Body of a screened RJ45 keystone jack, 500,000 a year, indoors. It must conduct all round. In mm: y back from the face, z up from the nose's underside.

- Panel: opening 14.8 x 19.0 to 19.6; back at y = 9.5, 1.5 to 1.6 thick. Face 14.5 x 16.
- Port: 11.9 x 6.8 from z = 3.7. Plug-latch notch 6.3 wide down to z = 2.1, 4.06 down to 0.8; shoulders at y = 1.6 hold 77 N.
- Earthing springs: 2.8 high, z = 7.1, 12.7 apart outside.
- Insert from behind: 12.7 wide, z 1.05 to 15.05, as far as y 7.7; above the port on to y 1, 11.9 wide. Side catches at z 7.7, 2.9 high, end at y 11.65.
- Cover pins: 1.8 diameter, y 15.3, z 2.3 and 16.9, x 6.5 to 7.9 each side; 60 N rearward each.
- Panel latch from behind: arm 9.6 wide; rails 11.5 across, z 16.1 to 18.2; head 13 wide behind y 16.45.
- Wire cap behind the insert: 11.8 wide, top at z 15.1, as far as y 21.6; guided from above.
- Covers, when shut: side catches 14.3 apart, y 16.55 to 17.2, z 8.1 to 11.1, which earth them; shoulders from x 4.4 each side, behind y 21.6; rear wall from y 24.5.

Port, screen, hinges and panel hook in one conducting piece point to die-cast zinc, nickel plated. One core from the rear forms the port and the insert's room, which widen toward the rear with 0.5 degree of draft; slides form the features on the sides. The walls beside the insert are about 0.9.

A hook 2 deep catches the opening's lower edge in front. Side ribs bear on the panel's back, 1.7 behind the hook's face, so sheet of 1.6 still enters. The plug's shoulders are 1.6 thick: 77 / (2 × 1.6 × 1.3) = 19 MPa.

The cover pins rise 2.7 into their seats, so the 60 N bears on 1.4 of solid wall behind them. Pips staked under the pins keep them up. Windows 3.2 high take the insert's catches. Two lugs with lips 1.0 thick hold the latch's rails, and staked studs close the way out behind its head.

The model, in FreeCAD:

```python
"""Housing."""

import FreeCAD as App
import Part
from FreeCAD import Vector
from math import radians, sqrt, tan

DRAFT, PLAY, FIT, EDGE_R = 0.5, 0.05, 0.1, 0.25
SLOPE = tan(radians(DRAFT))
FACE_W, FACE_H, FACE_R = 14.5, 16, 0.7
PANEL_BACK, PANEL_T = 9.5, 1.5
PANEL_FRONT = PANEL_BACK - PANEL_T - 2 * FIT
HOOK_W, HOOK_L, HOOK_H, HOOK_LAND = 8, 2.7, 2, 0.7  # deeper than the latch lets the jack rise
LABEL_W, LABEL_H, LABEL_Z, LABEL_DEPTH = 12.5, 3, 13.6, 0.2
PORT_W, PORT_H, PORT_Z = 11.9, 6.8, 3.7
NOTCH_W, NOTCH_Z, SLOT_W = 6.3, 2.1, 4.06
SLOT_Z = 0.8  # leaves a floor that fills
CATCH_Y = 1.6
PLUG_DEPTH = 6.1
BROW_T = 1  # the wall above the port; it leaves 0.55 of air between shield and contacts
LEDGE_H, LEDGE_LAND = 1, 0.25  # a ledge behind that wall, bevelled to leave the same air
PORT_TOP, PLUG_STOP = PORT_Z + PORT_H, CATCH_Y + PLUG_DEPTH
BODY_L, BODY_H, OUTER_W = 17.7, 19.2, 16.6
GROOVE_W, GROOVE_H, GROOVE_Z = 12.7, 3.1, 7.1  # for the shield fingers
RIB_T, RIB_CRANK, RIB_BENDS, RIB_TOP = 1.5, 2.3, (3, 5.9, 9.5, 12.4), 15.8
WINDOW_L, WINDOW_H, WINDOW_Z = 0.9, 3.2, 7.7
LUG_Y, LIP_END, LIP_T, LIP_GAP, CHANNEL_W = 12.3, 16.4, 1, 9.8, 13
ROOM_Z, ROOM_TOP, ROOM_R = 1, 15.1, 0.4
SHELF_W, SHELF_END, FLAP_W, FLAP_END = 14.2, 21.5, 8.3, 24.2
STAKE_X, STAKE_D, STAKE_H = 3, 1.2, 0.5
GROWTH = PANEL_BACK * SLOPE
BODY_W, ROOM_W = FACE_W + 2 * GROWTH, GROOVE_W + 2 * PLUG_STOP * SLOPE
AXIS_Z, WINDOW_END = BODY_H / 2, PANEL_BACK + RIB_CRANK
RAIL_W = 0.85
COVER_END = 25.8
CORNER_R = 0.5
PIVOT_Y = 15.3
PIVOT_RISE = 7.3
SEAT_X, SEAT_D, PIVOT_DROP = 6.4, 1.95, 2.7
PIP_AT, PIP_R, PIP_H = 0.9, 0.5, 0.3
DETENT_Y = 16.55
DETENT_END = 17.2
DETENT_DEPTH = 0.15


def bar(width, z0, z1, y0, y1, taper=0, r=0, x=0):
    """A bar along the axis, with these sizes at y0, that narrows by taper toward y1."""
    x0, x1 = x - width / 2, x + width / 2
    # Each end's y, and how far its sides stand in from the given sizes
    (ya, a), (yb, b) = sorted([(y0, 0), (y1, abs(y1 - y0) * tan(radians(taper)))])
    if not r:
        return Part.makeWedge(x0 + a, ya, z0 + a, z0 + b, x0 + b, x1 - a, yb, z1 - a, z1 - b, x1 - b)

    # The rounded corners are quarter cones, whose axes run parallel to the bar's
    tall = Part.makeWedge(x0 + r, ya, z0 + a, z0 + b, x0 + r, x1 - r, yb, z1 - a, z1 - b, x1 - r)
    wide = Part.makeWedge(x0 + a, ya, z0 + r, z0 + r, x0 + b, x1 - a, yb, z1 - r, z1 - r, x1 - b)
    corner = Part.makeCone(r - a, r - b, yb - ya, Vector(0, 0, 0), Vector(0, 0, 1), 90)
    corner.rotate(Vector(0, 0, 0), Vector(1, 0, 0), -90)
    corners = []
    for cx, cz, turn in (
        (x1 - r, z0 + r, 0),
        (x0 + r, z0 + r, 90),
        (x0 + r, z1 - r, 180),
        (x1 - r, z1 - r, 270),
    ):
        piece = corner.copy()
        piece.rotate(Vector(0, 0, 0), Vector(0, 1, 0), turn)
        piece.translate(Vector(cx, ya, cz))
        corners.append(piece)
    return tall.fuse(wide).multiFuse(corners).removeSplitter()


def prism(points, width, x=0):
    """A side outline (y, z), drawn out across the jack."""
    outline = [Vector(x - width / 2, y, z) for y, z in points]
    return Part.Face(Part.makePolygon(outline + outline[:1])).extrude(Vector(width, 0, 0))


def housing_room():
    """The port, with the stepped notch for the plug's latch, and the room behind it."""
    grown = CATCH_Y * SLOPE
    # Room for the contacts; under their knees a ledge carries the port's roof as far in as the catch
    room = bar(PORT_W + 2 * BROW_T * SLOPE, GROOVE_Z, ROOM_TOP - (PLUG_STOP - BROW_T) * SLOPE, BROW_T, PLUG_STOP, -DRAFT, ROOM_R)
    ledge = [(BROW_T, PORT_TOP), (CATCH_Y, PORT_TOP), (CATCH_Y, PORT_TOP + LEDGE_LAND), (BROW_T, PORT_TOP + LEDGE_H)]
    room = room.cut(prism(ledge, FACE_W))
    # Port, notch, grooves and rear room
    for part in (
        bar(PORT_W, PORT_Z, PORT_TOP, 0, PLUG_STOP, -DRAFT),
        bar(NOTCH_W, NOTCH_Z, GROOVE_Z, 0, CATCH_Y, -DRAFT),
        bar(SLOT_W, SLOT_Z, GROOVE_Z, 0, CATCH_Y, -DRAFT),
        bar(NOTCH_W + 2 * grown, SLOT_Z - grown, GROOVE_Z, CATCH_Y, BODY_L, -DRAFT),
        bar(GROOVE_W, GROOVE_Z - GROOVE_H / 2, GROOVE_Z + GROOVE_H / 2, 0, PLUG_STOP, -DRAFT),
        bar(ROOM_W, ROOM_Z, ROOM_TOP, PLUG_STOP, BODY_L, -DRAFT, ROOM_R),
    ):
        room = room.fuse(part).removeSplitter()
    return room


def latch_seat():
    """The room before the lugs, between them, under their lips and behind them. Beside the rails, a wall backs the pivots' seats."""
    floor, fall = FACE_H + LUG_Y * SLOPE, (LIP_END - LUG_Y) * SLOPE
    seat = bar(CHANNEL_W, floor, BODY_H + 1, LUG_Y, PANEL_BACK, -DRAFT)
    for part in (
        bar(LIP_GAP, floor, BODY_H + 1, LUG_Y, BODY_L, -DRAFT),
        bar(LIP_GAP + 2 * RAIL_W + FIT, floor, BODY_H - LIP_T, LUG_Y, BODY_L, -DRAFT),
        bar(CHANNEL_W + FIT, floor - fall, BODY_H + 1, LIP_END, BODY_L, -DRAFT),
    ):
        seat = seat.fuse(part).removeSplitter()
    return seat


def pivot_seats(staked):
    """The covers' pins rise into their seats, the upper ones out of a slot from the rear, and pips are staked under them.
    The push on the wires thus bears on solid wall"""
    upper, lower = AXIS_Z + PIVOT_RISE, AXIS_Z - PIVOT_RISE
    depth = BODY_W / 2 - SEAT_X
    r = SEAT_D / 2

    def at(y, z):
        return Vector(SEAT_X, y, z)

    seats = []
    for z in (upper, lower):
        low = z - PIVOT_DROP
        front, back = PIVOT_Y - r, PIVOT_Y + r
        edges = [
            Part.LineSegment(at(front, low), at(front, z)).toShape(),
            Part.Arc(at(front, z), at(PIVOT_Y, z + r), at(back, z)).toShape(),
        ]
        if z == upper:
            slot = [at(back, z), at(back, low + r), at(BODY_L, low + r), at(BODY_L, low - r), at(PIVOT_Y, low - r)]
            edges += Part.makePolygon(slot).Edges
            middle = at(PIVOT_Y - r * sqrt(0.5), low - r * sqrt(0.5))
            edges.append(Part.Arc(at(PIVOT_Y, low - r), middle, at(front, low)).toShape())
        else:
            edges.append(Part.LineSegment(at(back, z), at(back, low)).toShape())
            edges.append(Part.Arc(at(back, low), at(PIVOT_Y, low - r), at(front, low)).toShape())
        seats.append(Part.Face(Part.Wire(edges)).extrude(Vector(2 * depth, 0, 0)))
    seats = seats[0].fuse(seats[1])
    if staked:
        for edge in (1, -1):
            for z in (upper, lower):
                pip = at(PIVOT_Y + edge * (SEAT_D / 2 + PIP_R - PIP_H), z - PIP_AT)
                seats = seats.cut(Part.makeCylinder(PIP_R, 2 * depth, pip, Vector(1, 0, 0)))
    return seats.fuse(seats.mirror(Vector(0, 0, 0), Vector(1, 0, 0)))


staked = True

roof, fall = FACE_H + GROWTH, (BODY_L - PANEL_BACK) * SLOPE
body = bar(FACE_W, 0, FACE_H, 0, PANEL_BACK, -DRAFT, FACE_R)
face = min(body.Faces, key=lambda f: f.CenterOfMass.y)
body = body.makeFillet(EDGE_R, face.Edges)

# Rear part, which rises to the lugs
lug_end = BODY_H - (BODY_L - LUG_Y) * SLOPE
body = body.fuse(
    prism([(PANEL_BACK, -GROWTH), (BODY_L, fall - GROWTH), (BODY_L, lug_end), (LUG_Y, BODY_H), (PANEL_BACK, roof)], BODY_W)
)

# Cranked ribs, which bear on the back of the panel
front = list(zip([PANEL_BACK] * 2 + [WINDOW_END] * 2 + [PANEL_BACK] * 2, [-GROWTH, *RIB_BENDS, RIB_TOP]))
rib = prism(front + [(y + RIB_T, z) for y, z in reversed(front)], (OUTER_W - BODY_W) / 2, (OUTER_W + BODY_W) / 4)
bends = [
    e
    for e in rib.Edges
    if abs(e.Vertexes[0].X - e.Vertexes[-1].X) > PLAY and e.CenterOfMass.y > PANEL_BACK + PLAY
]
rib = rib.makeFillet(CORNER_R, bends)
body = body.fuse(rib).fuse(rib.mirror(Vector(0, 0, 0), Vector(1, 0, 0)))

# Fixed hook
body = body.fuse(
    prism([(PANEL_FRONT - HOOK_L, 0), (PANEL_FRONT - HOOK_LAND, -HOOK_H), (PANEL_FRONT, -HOOK_H), (PANEL_FRONT, 0)], HOOK_W)
).removeSplitter()
body = body.cut(housing_room()).cut(latch_seat()).cut(pivot_seats(staked)).removeSplitter()

# Shelf, which guides the wire cap and closes the shield from the latch to the cover's rear wall
shelf = bar(SHELF_W, ROOM_TOP + FIT, FACE_H, BODY_L, FLAP_END, DRAFT)
for side in (1, -1):
    shelf = shelf.cut(bar(SHELF_W - FLAP_W, ROOM_TOP, BODY_H, SHELF_END, COVER_END, -DRAFT, x=side * SHELF_W / 2))
body = body.fuse(shelf)

# Studs, staked up from it, shut the latch in
if staked:
    for side in (1, -1):
        foot = Vector(side * STAKE_X, BODY_L + PLAY + STAKE_D / 2, FACE_H - STAKE_H)
        body = body.fuse(Part.makeCylinder(STAKE_D / 2, 2 * STAKE_H, foot))

# Grooves for the covers' catches
for side in (1, -1):
    body = body.cut(
        bar(2 * DETENT_DEPTH, AXIS_Z - PIVOT_DROP - FIT, AXIS_Z + PIVOT_DROP, DETENT_Y, DETENT_END, x=side * BODY_W / 2)
    )

# Label field
body = body.cut(bar(LABEL_W, LABEL_Z - LABEL_H / 2, LABEL_Z + LABEL_H / 2, 0, LABEL_DEPTH, 10))

# Windows for the terminal block's catches
body = body.cut(bar(OUTER_W, WINDOW_Z - WINDOW_H / 2, WINDOW_Z + WINDOW_H / 2, WINDOW_END - WINDOW_L, WINDOW_END))

result = body.removeSplitter()
Part.show(result)
```
